This crosspiece joins two 20 mm high steel side rails, 350 mm apart, under a small indoor robot, and it holds the rear half of a swivel castor. From its middle, the castor's M8 bolts pass vertically at 25 mm to each side, in steel sleeves 12 mm across. M6 bolts from the wooden box above pass at 155 mm to each side, in 10 mm sleeves, and a 12 mm threaded boss for the earth screw stands 107 mm to the left, seen from the robot's front. The castor presses upward with up to 283 N; a second crosspiece 75 mm ahead shares this, but not always evenly. Its ends are welded shut against the rails. Ten a year.

I let this piece take the castor's whole 283 N. At the castor bolts, 25 mm from the middle, the bending moment is 141.5 N x 150 mm = 21 N m. A 20 x 20 x 1.5 mm tube lies flush with the rails. With 12.1 mm holes through its top and bottom, it keeps a section modulus of about 300 mm³, so the stress is 71 MPa even if the brazed sleeves add nothing. Mild steel S235 is ample, and it welds and brazes well.

The tube is sawn to 350 mm and drilled in a jig, because five vertical holes must line up with floor and castor. Each is 0.1 mm larger than its sleeve or boss, to let the braze in. A 4 mm hole in the underside lets hot gas out while the last sleeve is brazed in.

The model, in CadQuery:

```python
"""Rear member."""

import cadquery as cq

SIDES = (-1, 1)  # left, right
BOX_W = 390
TUBE = 20
TUBE_WALL = 1.5
TUBE_R = 2
MEMBER_L = BOX_W - 2 * TUBE
WELD_VENT_D = 4  # lets hot gas out while the last sleeve is brazed in
CRUSH_D = {6: 10, 8: 12}
CRUSH_FIT = 0.1
BOSS_D = 12
MIDDLE_Y = -110  # the cross member behind the drives
CASTOR_Y = 140
CASTOR_HOLE_X = 25
CASTOR_HOLE_Y = 37.5
MIDDLE_BOLTS, REAR_BOLTS = [(s * 108, MIDDLE_Y) for s in SIDES], [(s * 155, CASTOR_Y + CASTOR_HOLE_Y) for s in SIDES]
EARTH_AT = (-107, CASTOR_Y + CASTOR_HOLE_Y)
CASTOR_SLEEVES = [(s * CASTOR_HOLE_X, CRUSH_D[8]) for s in SIDES]
MEMBER_SLEEVES = {"front": [], "middle": [(x, CRUSH_D[6]) for x, _ in MIDDLE_BOLTS], "castor": CASTOR_SLEEVES,
                  "rear": [*CASTOR_SLEEVES, *((x, CRUSH_D[6]) for x, _ in REAR_BOLTS), (EARTH_AT[0], BOSS_D)]}  # place along the tube, and diameter


def rounded_bar(size, radius):
    return cq.Workplane("XY").box(MEMBER_L, size, size).edges("|X").fillet(radius)


name = "rear"

member = rounded_bar(TUBE, TUBE_R).cut(rounded_bar(TUBE - 2 * TUBE_WALL, TUBE_R - TUBE_WALL))
member = member.faces("<Z").workplane(origin=(0, 0, 0)).hole(WELD_VENT_D, 2 * TUBE_WALL)
for x, d in MEMBER_SLEEVES[name]:
    member = member.faces(">Z").workplane(origin=(x, 0, 0)).hole(d + CRUSH_FIT)

result = member
```
